Tools with the ISO 9409-1-50-4-M6 interface are to be fitted to a robot's hand axis, and this part turns with them; two are needed a year. Heights run along the axis from the wrist. The drive's output face is at 62 mm, with a 38 mm ring, six M4 threads on a 23 mm circle and a sliding hole for a 4 mm dowel at 14.5 mm radius; the dowel is pressed into this part. The drive's fixed nose, 56 mm across, ends at 59 mm, and the fixed wall round it at 48.5 mm. The wall carries a stop pin, 6 mm over its sleeve and 5 mm proud, at 31.5 mm radius; travel is ±172.5°. The tool's face must lie at 80 mm. A fixed cover, 95 mm inside and 100 mm outside, ends at 70 mm and should be closed against dust. One side of it is cut away, 80 mm wide, down to the fixed wall. The load is 60 N sideways, 183 mm beyond the tool's face.

Two centring diameters and a recess must share one axis, so the part is turned from 6061. The holes and the stop's slot are then milled.

The tool side follows the standard: a 63 mm register, a 31.5 mm recess, four M6 threads on 50 mm and a 6 mm pin hole. The recess is 11 mm deep. The M4 heads take 4 mm of it, which leaves 7 mm free for a tool's spigot.

Under the heads are 7 mm of metal. The side load gives 60 × 0.201 = 12 N m at the output, or about 350 N on the most loaded M4 screw.

A 74 mm skirt runs down to 1 mm from the fixed wall and holds the slot for the stop pin. The slot's two ends leave only 1.8 mm of metal between them, so a hard stop has to be tested. A 100 mm lip, 3 mm thick, sits 1 mm beyond the cover's end and is as wide as the cover. A 94 mm lip would not reach over the 95 mm opening, and would let dust in through a gap of about 1 mm. The wide lip needs its 1 mm too, to turn freely, so a ring of soft felt is glued under it, 95 mm inside, 100 mm outside and 1.5 mm thick. It rubs on the cover's end, which squeezes it to 1 mm.

Dust would still pass through the cover's open side, 80 mm wide and 21.5 mm high, which a turning part can't fill. The fixed wall's designer is therefore asked for a strip on that wall, curved like the cover, 95 mm inside and 100 mm outside. It must fill the open side up to 70 mm, so that the felt rubs on one level all round.

CAD program (CadQuery, mm):

```python
"""Tool flange. ISO 9409-1-50-4-M6: the recess is free for 7 above the screws' heads. Its lip lies 1 beyond the end of the wrist's fixed cover; a felt ring glued under it, 100 x 95 x 1.5, closes that gap."""

import math
import cadquery as cq

M4_CLEAR, M6_PITCH = 4.5, 1
LEAD = 0.5  # lead-in chamfer of pilots and seats
PILOT_PLAY = 0.04
PIN_GRIP = 0.02
LIMITS = (-170, 170)  # of A7
OVERTRAVEL = 2.5  # degrees from the controller's limit to the end stop
FLANGE_T, NOSE_D, FACE, RING_D, MOUNTS, OUT_PCD, OUTS = 7, 56, 34, 38, 8, 23, 6  # A7's module, size 14
SEAT_WALL = 13.5
SEAM = 1
RING_PILOT = 2
CLOCK_D = 4
CLOCK_L = 10
OUTPUT_PIN_IN = 5
STOP_PIN_D = 4
STOP_PROUD = 5
BUFFER_WALL = 1
STOP_PLAY = 0.4
OUTPUT_Z, CLOCK = 62, 90  # A7's output face, and the angle from x at which its module is clocked
WRIST_RING_D = 78
WRIST_SLEEVE_Z = (-52, -12, 70)
TOOL_Z, TOOL_D, TOOL_PCD, TOOL_PILOT_D, TOOL_PIN_D = 80, 63, 50, 31.5, 6  # ISO 9409-1-50-4-M6
TOOL_LIP_D, TOOL_LIP_Z, TOOL_WEB = 100, 74, 7  # the lip is as wide as the wrist's cover


def polar(radius, angle):
    return radius * math.cos(math.radians(angle)), radius * math.sin(math.radians(angle))


def ring(pcd, count, start=0):
    return [polar(pcd / 2, start + 360 * k / count) for k in range(count)]


def turned(profile):
    """A revolve of (diameter, z) points about z."""
    return cq.Workplane("XZ").polyline([(d / 2, z) for d, z in profile]).close().revolve(360, (0, 0, 0), (0, 1, 0))


def arc_slot(level, radius, width, start, end, height):
    """A round-ended slot along an arc between two angles, upwards from a level."""
    inner, outer, middle = radius - width / 2, radius + width / 2, (start + end) / 2

    def tip(angle, side):
        (x, y), (dx, dy) = polar(radius, angle), polar(width / 2, angle + side * 90)
        return x + dx, y + dy

    return (
        cq.Workplane("XY", origin=(0, 0, level))
        .moveTo(*polar(outer, start))
        .threePointArc(polar(outer, middle), polar(outer, end))
        .threePointArc(tip(end, 1), polar(inner, end))
        .threePointArc(polar(inner, middle), polar(inner, start))
        .threePointArc(tip(start, -1), polar(outer, start))
        .close()
        .extrude(height)
    )


low = OUTPUT_Z - (FACE - FLANGE_T - SEAT_WALL) + SEAM
lip, floor, register = WRIST_SLEEVE_Z[2] + SEAM, OUTPUT_Z + TOOL_WEB, TOOL_D - 0.02
disc = turned([
    (0, low), (WRIST_RING_D - 4, low), (WRIST_RING_D - 4, lip), (TOOL_LIP_D, lip), (TOOL_LIP_D, TOOL_LIP_Z - 1), (TOOL_LIP_D - 2, TOOL_LIP_Z), (register, TOOL_LIP_Z),
    (register, TOOL_Z - LEAD), (register - 2 * LEAD, TOOL_Z), (0, TOOL_Z),
])

# the output's seat: a skirt's bore, the ring's pilot, holes for screws and dowel, and the stop's arc slot
seat, pilot = OUTPUT_Z - RING_PILOT, RING_D + PILOT_PLAY
disc = disc.cut(turned([
    (0, low), (NOSE_D + 2, low), (NOSE_D + 2, seat), (pilot + 2 * LEAD, seat), (pilot, seat + LEAD), (pilot, OUTPUT_Z), (0, OUTPUT_Z),
]))
screws = (
    cq.Workplane("XY", origin=(0, 0, OUTPUT_Z))
    .pushPoints(ring(OUT_PCD, OUTS, CLOCK))
    .circle(M4_CLEAR / 2)
    .extrude(TOOL_WEB)
)
dowel = (
    cq.Workplane("XY", origin=(0, 0, OUTPUT_Z))
    .pushPoints([polar(RING_D / 2 - 4.5, CLOCK + 180 / OUTS)])
    .circle((CLOCK_D - PIN_GRIP) / 2)
    .extrude(CLOCK_L - OUTPUT_PIN_IN + 0.6)
)
disc = disc.cut(screws).cut(dowel)

stop_radius = NOSE_D / 2 + 0.5 + STOP_PIN_D / 2 + BUFFER_WALL
start = CLOCK + 180 / MOUNTS - (LIMITS[1] + OVERTRAVEL)
end = CLOCK + 180 / MOUNTS - (LIMITS[0] - OVERTRAVEL)
disc = disc.cut(arc_slot(low, stop_radius, STOP_PIN_D + 2 * BUFFER_WALL + STOP_PLAY, start, end, STOP_PROUD))

# the tool's side: pilot recess, threads and pin
recess = TOOL_PILOT_D + 0.02
disc = disc.cut(turned([(0, TOOL_Z), (recess + 2 * LEAD, TOOL_Z), (recess, TOOL_Z - LEAD), (recess, floor), (0, floor)]))
tool_screws = ring(TOOL_PCD, 4, 45)
disc = (
    disc.faces(">Z").workplane(origin=(0, 0, TOOL_Z))
    .pushPoints(tool_screws).hole(6 - M6_PITCH, 10 + 2 * M6_PITCH)  # the tap drill's run-out lies under the thread
    .faces(">Z").workplane(origin=(0, 0, TOOL_Z))
    .pushPoints(tool_screws).hole(6, 10)
    .faces(">Z").workplane(origin=(0, 0, TOOL_Z))
    .pushPoints([(TOOL_PCD / 2, 0)]).hole(TOOL_PIN_D - PIN_GRIP, 8)
)

result = disc
```
